- Holds two round platforms of a small robot 52 mm apart, face to face. Three share each gap.
- Datum: the post's axis at the lower platform's top face. The axis is 71 mm from the platforms' centre; their rim is at 77.5 mm, and the post must not stand out beyond it.
- Lower platform: recess 7 mm radially × 10 mm, corner radius 2.5, 2 deep, with a 2.8 mm hole through its 3 mm floor for a 2.5 × 20 wood screw. This joint is opened for service.
- Upper platform: the same outline, 3 deep, never opened. At half of the posts a 1.2 × 20 nail comes down through its 2 mm roof.
- Sideways load in a fall: 7 N a post. The post must not turn.
- Thirty a year, used indoors.

A 12 mm square is about the largest that fits: its outer corners come to 77.2 mm, inside the 77.5 mm rim. Planed pine strip is cheap, light and takes screws, and a saw and a mill are all it needs.

Each end has a tenon of 6.9 × 9.9 mm, 0.1 mm under its recess and 0.2 mm short of the floor, so the square shoulders set the 52 mm. The oblong outline stops the post turning. If the glued end takes the whole bending, 7 N × 52 mm over the rounded tenon's 66 mm³ is 5.5 MPa, low for pine along the grain.

The foot has a 1.6 mm pilot, 17.5 mm deep, because the screw goes into the end grain of a small tenon and could split it. The head has a 1 mm pilot for the nail. All posts get both holes, so there is only one kind to make.

CAD program (FreeCAD, mm):

```python
"""Post."""

import math
import FreeCAD as App
import Part
from FreeCAD import Vector

POST = 12
POST_L = 52
TENON, TENON_R, TENON_PLAY, TENON_SHORT = (7, 10), 2.5, 0.1, 0.2  # radially and along the rim; it locates the post and keeps it from turning
HEAD_MORTISE, FOOT_MORTISE = 3, 2  # a post's head is glued; its foot is dry and screwed, so that each bay lifts off
POST_FOOT, POST_HEAD = TENON_SHORT - FOOT_MORTISE, POST_L + HEAD_MORTISE - TENON_SHORT  # the tenons' ends, from the lower shoulder
POST_PILOT = 1.6
POST_PILOT_L = 17.5
NAIL_PILOT = 1
NAIL_PILOT_L = 10
LEAD_IN = 0.4


def tenon(less):
    x, y = TENON[0] - less, TENON[1] - less
    bar = Part.makeBox(x, y, POST_HEAD - POST_FOOT, Vector(-x / 2, -y / 2, POST_FOOT))
    bar = bar.makeFillet(TENON_R - less / 2, [e for e in bar.Edges if e.BoundBox.ZLength > 1])
    return bar.makeChamfer(LEAD_IN, [e for e in bar.Edges if e.BoundBox.ZLength < 1])


def drilled(d, depth):
    """A blind hole down from z = 0, with the point of a 118 degree drill."""
    point = d / 2 / math.tan(math.radians(59))
    hole = Part.makeCylinder(d / 2, depth, Vector(0, 0, -depth))
    return hole.fuse(Part.makeCone(0, d / 2, point, Vector(0, 0, -depth - point)))


post = tenon(TENON_PLAY)
post = post.fuse(Part.makeBox(POST, POST, POST_L, Vector(-POST / 2, -POST / 2, 0)))
post = post.cut(drilled(NAIL_PILOT, NAIL_PILOT_L).translated(Vector(0, 0, POST_HEAD)))
post = post.cut(drilled(POST_PILOT, POST_PILOT_L).rotated(Vector(0, 0, 0), Vector(1, 0, 0), 180).translated(Vector(0, 0, POST_FOOT)))

result = post.removeSplitter()
Part.show(result)
```
